A hub motor's fixed axle has to be held down on the steel base of a floor cleaning robot, without play, and has to come out for service.
- Axle: 17 mm across, with two level flats 13 mm apart. The lower flat lies on the base. The flats run 29 mm from the axle's inner end.
- Base: two 6.6 mm holes, 32 mm apart across the axle, 14 mm from its inner end. They are reached from below only, through 11 mm of steel.
- A frame wall stands 35 mm outward of the axle's end.
- Wheel load: 334 N upward, 67 mm from the axle's inner end; allow double for shocks.
- Motor torque: 12 N m peak.
- Splashed with water.
- Needed: 4,000 a year.

The clamp must squeeze the flats, not just cover them. I make it a saddle with a slot 17.5 mm wide and 12 mm deep. Over a 13 mm axle it stands 1 mm clear of the base, so all the screw force goes into the flats.

The section is the same all along, so it is extruded in 6063-T6 and sawn to 26 mm, which the flats cover. Only two M6 threads remain to be drilled and tapped, 32 mm apart. The slot has 0.5 mm of room over the axle, because a gap of this width can come out of the die about 0.25 mm too narrow. With only 0.1 mm of room, some clamps would not go on; so at least 0.25 mm is left. That costs no grip, as the screws hold the axle by its flats and not by the slot's sides.

The doubled wheel load tips the axle about its own inner end: 668 N x 67 / 14 = 3.2 kN, or 1.6 kN per screw. An M6 x 25 from below reaches 13 mm into the thread and can be tightened well beyond that.

The body is 44 x 24 mm, which leaves 12 mm of metal over the axle. Tumbling takes off the saw burrs.

The model, in FreeCAD:

```python
"""Axle clamp. A saddle that stands clear of the base, so that its screws squeeze the axle's flats.

The axle runs along y. The origin lies midway between the screws, 14 mm from the axle's inner end, in the saddle's underside, which is 1 mm over the base.
"""

import FreeCAD as App
import Part
from FreeCAD import Vector

SIDES = (1, -1)  # the two screws, along x


def both_halves(corners, axis=1):
    """An outline from its half; axis 1 mirrors the second number, axis 0 the first."""
    return corners + [tuple(-v if k == axis else v for k, v in enumerate(c)) for c in reversed(corners)]


AXLE_D = 17
AXLE_FLATS = 13
CLAMP_SIZE = (44, 26, 24)
CLAMP_PITCH = 32
CLAMP_GAP = 1
SLOT_ROOM = 0.25  # at each side of the axle; the extruded slot can come out 0.25 too narrow in all
CLAMP_SECTION = both_halves([(AXLE_D / 2 + SLOT_ROOM, AXLE_FLATS - CLAMP_GAP), (AXLE_D / 2 + SLOT_ROOM, 0), (CLAMP_SIZE[0] / 2, 0), (CLAMP_SIZE[0] / 2, CLAMP_SIZE[2] - 1.5), (CLAMP_SIZE[0] / 2 - 1.5, CLAMP_SIZE[2])], 0)

_, width, height = CLAMP_SIZE
points = [Vector(x, width / 2, z) for x, z in CLAMP_SECTION]
clamp = Part.Face(Part.makePolygon(points + points[:1])).extrude(Vector(0, -width, 0))
holes = [Part.makeCylinder(3, height, Vector(s * CLAMP_PITCH / 2, 0, 0)) for s in SIDES]
clamp = clamp.cut(holes)

result = clamp
Part.show(result)
```
